For round seams the welder wants one powered slide locked by hand. We do it with a link between the slide's moving end plate and its fixed block, clamped by two M6 hand screws.

Datum is the M6 thread in the moving end plate; that plate's outer face lies 10 mm beyond it. The fixed block has its M6 thread on the same line, inboard, at anything from 41 to 241 mm as the slide travels. The two faces are level, and a 0.3 mm shim lifts the link at the moving end.

With the screw at the block loose, the slide must run its whole travel freely, with the link in place. If someone starts the motor while it is locked, up to 2,200 N pulls or pushes along the link. One a machine, 40 a year.

This is a flat strip with one hole and one slot: 270 × 24 × 3 mm in S235, laser cut and zinc plated. The 6.6 mm hole sits on the moving end plate, and the strip ends flush with that plate's outer face, 10 mm beyond.

The fixed screw wanders by 200 mm. The slot's end centres lie 36 and 246 mm from the hole, which leaves 5.5 mm between screw and slot end at both ends of travel. It is 7 mm wide, so an M6 screw runs freely even if the two threads are slightly out of line. Beyond the slot 10.5 mm of strip remains to tie its two sides together.

Beside the slot the section is (24 − 7) × 3 = 51 mm². If the motor pulls with its full 2,200 N, that is 43 MPa. If it pushes, the strip is free over 241 mm at most, and with both ends clamped flat it buckles at π² × 210,000 × (17 × 3³ / 12) / (241 / 2)² = 5,460 N, 2.5 times the push. So the strip is not what gives way. Zinc rather than paint keeps the clamped faces thin and hard.

CAD program (FreeCAD, mm):

```python
"""Lock strip. Its origin lies on its underside, at the screw in the cross slide's moving end plate; inboard is toward -x."""

import math
import FreeCAD as App
import Part
from FreeCAD import Vector

CLEAR = {4: 4.5, 5: 5.5, 6: 6.6, 8: 9, 10: 11, 12: 13.5, 16: 17.5}
ROD_L = 340
SLIDE_END_T = 20
SLIDE_STROKE = 200
SLIDE_MODULE = 1.5
STRIP_W = 24
STRIP_T = 3
STRIP_L = 270
LOCK_X = 40
CROSS_SET = 14 * math.pi * SLIDE_MODULE
CROSS_RANGE = [35 - SLIDE_STROKE, 35]


def slot(x, length, width, height):
    """A slot along x, centred on x, with length between its end centres."""
    x0, x1, r = x - length / 2, x + length / 2, width / 2
    a, b = Vector(x0, -r, 0), Vector(x1, -r, 0)
    c, d = Vector(x1, r, 0), Vector(x0, r, 0)
    wire = Part.Wire([
        Part.LineSegment(a, b).toShape(),
        Part.Arc(b, Vector(x1 + r, 0, 0), c).toShape(),
        Part.LineSegment(c, d).toShape(),
        Part.Arc(d, Vector(x0 - r, 0, 0), a).toShape(),
    ])
    return Part.Face(wire).extrude(Vector(0, 0, height))


knob = LOCK_X - CROSS_SET - (ROD_L + SLIDE_END_T) / 2
strip = Part.makeBox(STRIP_L, STRIP_W, STRIP_T, Vector(SLIDE_END_T / 2 - STRIP_L, -STRIP_W / 2, 0))
corners = [e for e in strip.Edges if e.BoundBox.ZLength > STRIP_T / 2]
strip = strip.makeFillet(4, corners)
strip = strip.cut(slot(knob - sum(CROSS_RANGE) / 2, SLIDE_STROKE + 10, 7, STRIP_T))
strip = strip.cut(Part.makeCylinder(CLEAR[6] / 2, STRIP_T))

result = strip
Part.show(result)
```
